- Reinforces the 1.2 mm top of a case under a carrying handle. There is a handle at each side, and one design should serve both: 6,000 a year.
- Datum: midway between the handle's two M6 screws, on the underside of the top.
- Screws: 115 mm apart, front to back, driven from above. The space below them is out of reach once the case is closed.
- The case's side wall is 8.8 mm outboard, with a 1.2 mm radius inside its fold.
- The top's front and rear flanges have their inner faces 72.6 mm from the datum. They stop 5.5 mm inboard of the screws, so each corner of the top is slit and weak from there outward.
- On the left side only, a rail's hanger is fixed under the top. It occupies 7 to 28 mm inboard, from 21 mm in front of the datum to 1 mm behind it.
- Load: 460 N upward on one handle, 230 N a screw.

At the handles the top is both thin and slit, so a 3 mm plate spreads the pull. It is 140 mm long and 36 mm wide. Its outer edge lies 1.3 mm from the side wall, just clear of the fold's radius. The pull thus enters the wall close to the fold, instead of bending the sheet from the screws, 8.8 mm away. Inboard the plate runs 23 mm past the ends of the slits and bridges them.

A notch 23 mm deep and 48 mm long clears the rail's hanger. It lies in the middle, so the same plate, turned half round, fits either side. A strip 13 mm wide still joins the two ends.

Holes of 8.1 mm centre M6 weld nuts, which hold themselves while the handle is screwed on from above.

The plate is a flat laser-cut piece of S235. It is welded under the top and coated with the body.

CAD program (build123d, mm):

```python
"""Handle plate. Spreads a handle's load over the top, and carries its weld nuts. Origin: between its holes, on its underside, 3 mm below the datum; z points up, x outboard."""

from build123d import *

WELD_NUT_HOLE = 8.1
CORNER_R = 3
HANDLE_PITCH = 115
NUT_PLATE, NUT_PLATE_EDGE, NUT_PLATE_NOTCH = (36, 140, 3), 7.5, (23, 48)
CUT = Mode.SUBTRACT

with BuildPart() as plate:
    with BuildSketch() as outline:
        with Locations((NUT_PLATE_EDGE - NUT_PLATE[0] / 2, 0)):
            Rectangle(*NUT_PLATE[:2])
        with Locations((NUT_PLATE_EDGE - NUT_PLATE[0], 0)):  # clears the rail hanger
            Rectangle(*NUT_PLATE_NOTCH, align=(Align.MIN, Align.CENTER), mode=CUT)
        fillet(outline.vertices(), CORNER_R)
    extrude(amount=NUT_PLATE[2])
    with GridLocations(0, HANDLE_PITCH, 1, 2):
        Hole(WELD_NUT_HOLE / 2)

result = plate.part
```
